- Sixteen a year, eight in each rover.
- Each holds a plastic edge board at a fixed distance from a deck rail. Every board has two.
- Datum: the rail's outer face, on the fixing screw's axis.
- Rail: aluminium, with an open slot 8.2 mm wide under the spacer. The screw's nut sits in the slot.
- Screw: M4, passes through the part and the board.
- Board: flat, 4 mm thick, and must not be dented or bowed by the screw.
- Behind one board swings a bumper arm that reaches 25.3 mm out from the rail. The boards should all stand alike, and no further out than needed, as they set the rover's width.
- Load: the board's weight, wind and knocks from vines. Rain and sun.

The swinging arm sets the length: at 28 mm the board clears it by 2.7 mm without adding more width than that.

The slot sets the diameter. A 16 mm sleeve bridges the 8.2 mm opening and bears on almost 4 mm of rail at each side, so it can't sink in or tilt. The same broad end spreads the screw's clamping force on the plastic board.

A 4.5 mm bore lets the M4 screw through and keeps the sleeve centred. The wall is then nearly 6 mm thick, far more than the load needs, but this is simply what remains of a 16 mm bar.

I turn it from 6061, which needs no paint outdoors: face, drill, and part off. Small 0.3 mm chamfers take the burrs off both ends.

CAD program (FreeCAD, mm):

```python
"""Board spacer."""

import FreeCAD as App
import Part
from FreeCAD import Vector

CLEAR = {3: 3.4, 4: 4.5, 5: 5.5, 6: 6.6, 8: 9}
SIGN_GAP = 28
edge = 0.3

spacer = Part.makeCylinder(16 / 2, SIGN_GAP)
spacer = spacer.cut(Part.makeCylinder(CLEAR[4] / 2, SIGN_GAP))

# proud corners get the chamfer
corners = [e for e in spacer.Edges if isinstance(e.Curve, Part.Circle)]
spacer = spacer.makeChamfer(edge, corners)

result = spacer
Part.show(result)
```
